We need the body of a servo motor, 1,200 a year. Datum: mounting face y = 0, on the shaft axis.

- Flange: meets the body at y = 9; pilot 83.98 to y = 14.5; four M4 on a 94 circle, 12.5° anticlockwise of the diagonals, seen from the front.
- Stator core: steel ring, 81.1 outside, y = 33 to 117, entering from the front; a 4 mm tab reaches radius 41.3. Resin is cast round it.
- Shield: pilot 77.98 at y = 137 to 140; four 8 mm ears rest at y = 140, M4 on an 88 circle, on the diagonals.
- Cover: at y = 158, four M4 on a 94 circle, 32.5° from horizontal.
- Two connectors on top: y = 134.7, x = ±16.25, M2.5 on 19.8 squares, leads through the middle.
- M6 mounting bolts, heads 10 mm, on a 100 circle, diagonals, inserted behind the flange.

It passes 33 Nm from core to flange, sheds 170 W and reaches 111 °C. The flange is 90 mm square.

Most of the body is one constant section, so I extrude it in 6063-T6 and machine the seats, holes, pockets and corner reliefs. The section is 90 mm square with corners on a 111 mm circle. Its raw bore and keyway come from the die.

The bore steps down from the front, 84, 81 and 78 mm, so the core slides in to a shoulder at y = 117. At the flats 4.5 mm of wall surrounds it.

The core has 0.1 mm of shrink. At 111 °C aluminium opens by 81 x 11e-6 x 91 = 0.08 mm, so the fit alone cannot be trusted with 33 Nm. The keyway leaves 0.15 mm on each side of the tab for resin, which then takes the torque. A groove of 85 mm diameter at y = 29 locks the resin lengthwise.

Cooling grooves 1.5 mm deep sit 15.5 and 21 mm from the middle of the left and right faces, where the round bore leaves more wall. Corner reliefs 16 mm wide run to y = 68 and clear the bolt heads by 0.5 mm.

The model, in build123d:

```python
"""Housing. Its origin is in the mounting face."""

import math
from build123d import *

FRAME = 90
FLANGE_T = 9
HOUSING_L = 149
HOUSING_END = FLANGE_T + HOUSING_L
BODY_CORNER_D = 111
LEAD_IN = 0.5
SEAM = 0.5  # chamfer where the housing meets the flange
DIAGONALS = (45, 135, 225, 315)
SCREW_CIRCLE, SCREW_OFFSET = 94, 12.5
FLANGE_SCREW_ANGLES = [a + SCREW_OFFSET for a in DIAGONALS]
FLANGE_PILOT_D = 84
SHEET, SHEETS = 0.5, 168
STACK_Y, STACK_L = 33, SHEET * SHEETS
STACK_END = STACK_Y + STACK_L
YOKE_OD = 81
YOKE_TAB_W, YOKE_TAB_H, YOKE_KEY_PLAY, YOKE_KEY_R, YOKE_KEY_ANGLE = 4, 0.8, 0.3, 0.5, 22.5
ANCHOR_D, ANCHOR_Y, ANCHOR_W = 85, 29, 2  # the resin fills this groove of the housing, and locks the yoke against its shoulder
UNDERCUT_W, UNDERCUT = 2, 0.3
SIDE_GROOVES, GROOVE_W = (15.5, 21), 2
GROOVE_DEPTH, GROOVE_R = 1.5, 0.5
CORNER_GROOVE_STEP = 4.5
RELIEF_W, RELIEF_AT, RELIEF_END, RELIEF_R = 16, 52.5, 68, 4
EXTRUDED_BORE, SHIELD_SEAT_D = 76, 78
FLANGE_THREAD_L, THREAD_L, SMALL_THREAD_L = 13, 10, 4.3
LEAD_HOLE_D = 14
SHIELD_Y = 137
SHIELD_T = 7
SHIELD_END = SHIELD_Y + SHIELD_T
EAR_CIRCLE = 88
EAR_T = 4
EAR_POCKET_W = 8.6
EAR_Y = SHIELD_END - EAR_T
COVER_SCREW_ANGLES = [45 - SCREW_OFFSET, 135 + SCREW_OFFSET, 225 - SCREW_OFFSET, 315 + SCREW_OFFSET]
SOCKET_X, SOCKET_Y = 16.25, 134.7
BASE_SCREWS = 19.8


def polar(radius, angle):
    return radius * math.cos(math.radians(angle)), radius * math.sin(math.radians(angle))


def across(y):
    """The plane across the axis at y; its normal points forward."""
    return Plane.XZ.offset(-y)


def half_section(corners):
    """Half of a turned section from corners (diameter, y); a third value chamfers that corner."""
    with BuildSketch() as section:
        Polygon(*[(d / 2, y) for d, y, *_ in corners], align=None)
        for d, y, *size in corners:
            if size:
                chamfer(vertices().sort_by_distance((d / 2, y, 0))[0], size[0])
    return section.sketch


def frame_outline(corner_d, y=0, inset=0):
    """The square frame with its turned corners."""
    with BuildSketch(across(y)) as outline:
        Rectangle(FRAME - 2 * inset, FRAME - 2 * inset)
        Circle(corner_d / 2 - inset, mode=Mode.INTERSECT)
    return outline.sketch


def on_circle(diameter, angles, y, facing=-1):
    """Places on a circle round the axis; their Z points forward (-1) or to the rear (1)."""
    return [Location((x, y, z), (-90 * facing, 0, 0)) for x, z in (polar(diameter / 2, a) for a in angles)]


def groove(inner_d, outer_d, y, width):
    """The section of a groove between two diameters, from y to the rear."""
    return half_section([(inner_d, y), (outer_d, y), (outer_d, y + width), (inner_d, y + width)])


def yoke_keyway():
    with BuildSketch() as keyway:
        with PolarLocations(YOKE_OD / 2 + YOKE_TAB_H + YOKE_KEY_PLAY, 1, 270 - YOKE_KEY_ANGLE):
            RectangleRounded(YOKE_OD / 4, YOKE_TAB_W + YOKE_KEY_PLAY, YOKE_KEY_R, align=(Align.MAX, Align.CENTER))
    return keyway.sketch


def housing_profile():
    """The extrusion, with its cooling grooves and the keyway for the yoke."""
    with BuildSketch() as profile:
        Rectangle(FRAME, FRAME)
        Circle(BODY_CORNER_D / 2, mode=Mode.INTERSECT)
        with Locations(*[(side * FRAME / 2, way * z) for side in (-1, 1) for way in (-1, 1) for z in SIDE_GROOVES]):
            RectangleRounded(2 * GROOVE_DEPTH, GROOVE_W, GROOVE_R, mode=Mode.SUBTRACT)
        for k in (-1, 0, 1):
            with PolarLocations(BODY_CORNER_D / 2, 4, DIAGONALS[0] + k * CORNER_GROOVE_STEP):
                SlotOverall(2 * GROOVE_DEPTH, GROOVE_W, mode=Mode.SUBTRACT)
        Circle(EXTRUDED_BORE / 2, mode=Mode.SUBTRACT)
        add(yoke_keyway(), mode=Mode.SUBTRACT)
    return profile.sketch


HOUSING_BORE = [
    (FLANGE_PILOT_D + 2 * LEAD_IN, FLANGE_T), (FLANGE_PILOT_D, FLANGE_T + 2 * LEAD_IN), (FLANGE_PILOT_D, ANCHOR_Y + ANCHOR_W),
    (YOKE_OD, STACK_Y), (YOKE_OD, STACK_END), (SHIELD_SEAT_D, STACK_END), (SHIELD_SEAT_D, HOUSING_END - LEAD_IN),
    (SHIELD_SEAT_D + 2 * LEAD_IN, HOUSING_END)]
SOCKET_PLACES = [(-SOCKET_X, SOCKET_Y), (SOCKET_X, SOCKET_Y)]
SOCKET_SCREW_PLACES = [(x + i * BASE_SCREWS / 2, y + j * BASE_SCREWS / 2) for x, y in SOCKET_PLACES for i in (-1, 1) for j in (-1, 1)]

with BuildPart() as housing:
    extrude(frame_outline(BODY_CORNER_D, FLANGE_T), -HOUSING_L)
    chamfer(edges().group_by(Axis.Y)[0], SEAM)
    extrude(across(FLANGE_T) * housing_profile(), -HOUSING_L, mode=Mode.INTERSECT)
    revolve(half_section([(0, FLANGE_T), *HOUSING_BORE, (0, HOUSING_END)]), Axis.Y, mode=Mode.SUBTRACT)
    revolve(groove(SHIELD_SEAT_D, YOKE_OD + 2 * UNDERCUT, STACK_END - UNDERCUT_W, UNDERCUT_W), Axis.Y, mode=Mode.SUBTRACT)
    revolve(groove(YOKE_OD, ANCHOR_D, ANCHOR_Y, ANCHOR_W), Axis.Y, mode=Mode.SUBTRACT)
    with BuildPart(mode=Mode.SUBTRACT):  # reliefs for the mounting bolts
        with BuildSketch(across(RELIEF_END)):
            with PolarLocations(RELIEF_AT + RELIEF_W / 2, 4, DIAGONALS[0]):
                SlotCenterToCenter(RELIEF_W, RELIEF_W)
        extrude(amount=RELIEF_END)
        fillet(edges().group_by(Axis.Y)[-1], RELIEF_R)
    with BuildSketch(across(EAR_Y)):  # pockets for the shield's ears
        with PolarLocations(EAR_CIRCLE / 2 - EAR_POCKET_W / 2, 4, DIAGONALS[0]):
            SlotCenterToCenter(EAR_POCKET_W, EAR_POCKET_W)
    extrude(amount=-(HOUSING_END - EAR_Y), mode=Mode.SUBTRACT)
    with Locations(*on_circle(SCREW_CIRCLE, FLANGE_SCREW_ANGLES, FLANGE_T)):
        Hole(4 / 2, FLANGE_THREAD_L)
    with Locations(*on_circle(EAR_CIRCLE, DIAGONALS, EAR_Y, 1), *on_circle(SCREW_CIRCLE, COVER_SCREW_ANGLES, HOUSING_END, 1)):
        Hole(4 / 2, THREAD_L)
    with Locations(*[(x, y, FRAME / 2) for x, y in SOCKET_PLACES]):
        Hole(LEAD_HOLE_D / 2, FRAME / 4)
    with Locations(*[(x, y, FRAME / 2) for x, y in SOCKET_SCREW_PLACES]):
        Hole(2.5 / 2, SMALL_THREAD_L)

result = housing.part
```
